Gas cylinders on a welding cart lean against two of these, one low and one high, and two chains pull them in. The owner carries either two 178 mm cylinders or one of 229 mm, and must be able to change over without buying parts. 2,000 a year.

The bracket bolts to the rear face of an upright panel, which is the datum. Three M8 carriage bolts sit in a level row at 155 mm pitch, the middle one on the centreline, with their nuts on the cylinder side. Their square necks stand 1 mm out of the datum, into the bracket. The panel has wings at both sides, with inner faces 213 mm from the centreline.

The deck under the cylinders is flat for 278 mm behind the datum. The cylinders weigh up to 90 kg together, and may push forward with half their weight.

One piece can serve both cases if each has its own leg. I fold 2 mm mild steel into an angle with two 105 mm legs and the same bolt row in both, 30 mm from the corner. Whichever leg is not bolted stands out and holds the cylinders. To change over, the owner unbolts the bracket and turns it.

One leg has two scallops of 90 mm radius, centred 105 mm to each side. That leaves 32 mm between the 178 mm cylinders. The other leg has a single scallop of 116 mm radius. Both are cut to 56 mm from the corner, so 21 mm of sheet remains past the bolt holes.

The 229 mm cylinder then reaches 285 mm back and overhangs the flat deck by 7 mm, which I accept.

At 410 mm wide the bracket clears the wings by 8 mm a side. It is laser cut, folded and powder coated, with 4 mm corners.

CAD program (FreeCAD, mm):

```python
"""Cylinder bracket."""

import FreeCAD as App
import Part
from FreeCAD import Vector

t = 2
bend_r = 2
edge_r = 4
square_hole = 9.5
fitting_pitch = 155
bracket_w = 410
bracket_leg = 105
bracket_bolt = 30
scallop_root, twin_r, twin_y = 56, 90, 105  # seats two 178 mm cylinders
single_r = 116  # the other leg seats one 229 mm cylinder
fitting_xs = (-fitting_pitch, 0, fitting_pitch)

xy_plane = App.Placement()
yz_plane = App.Placement(Vector(0, 0, 0), App.Rotation(Vector(1, 1, 1), 120))


def square_holes(plane, points, size=square_hole):
    """Bolt holes through the leg that lies on the plane."""
    holes = Part.Compound([
        Part.makeBox(size, size, 4 * t, Vector(x - size / 2, y - size / 2, -2 * t))
        for x, y in points
    ])
    holes.Placement = plane
    return holes


def nearest_edge(shape, point):
    return min(shape.Edges, key=lambda e: e.CenterOfMass.distanceToPoint(point))


# Sheet folded square: the outer faces of its legs lie on the XY and YZ planes
profile = [
    (0, 0), (-bracket_leg, 0), (-bracket_leg, -t),
    (-t, -t), (-t, -bracket_leg), (0, -bracket_leg), (0, 0),
]
outline = Part.makePolygon([Vector(x, -bracket_w / 2, z) for x, z in profile])
bracket = Part.Face(outline).extrude(Vector(0, bracket_w, 0))
bracket = bracket.makeFillet(bend_r + t, [nearest_edge(bracket, Vector(0, 0, 0))])
bracket = bracket.makeFillet(bend_r, [nearest_edge(bracket, Vector(-t, 0, -t))])

for s in (-1, 1):
    bracket = bracket.cut(Part.makeCylinder(
        twin_r, 4 * t, Vector(-scallop_root - twin_r, s * twin_y, 2 * t), Vector(0, 0, -1)))
bracket = bracket.cut(Part.makeCylinder(
    single_r, 4 * t, Vector(2 * t, 0, -scallop_root - single_r), Vector(-1, 0, 0)))
bracket = bracket.removeSplitter()

# Corners across the sheet at the free end of each leg
corners = [
    e for e in bracket.Edges
    if abs(e.Length - t) < 1e-4
    and min(e.CenterOfMass.x, e.CenterOfMass.z) < -bracket_leg + 1e-4
]
bracket = bracket.makeFillet(edge_r, corners)

result = (
    bracket
    .cut(square_holes(xy_plane, [(-bracket_bolt, y) for y in fitting_xs]))
    .cut(square_holes(yz_plane, [(y, -bracket_bolt) for y in fitting_xs]))
)
Part.show(result)
```
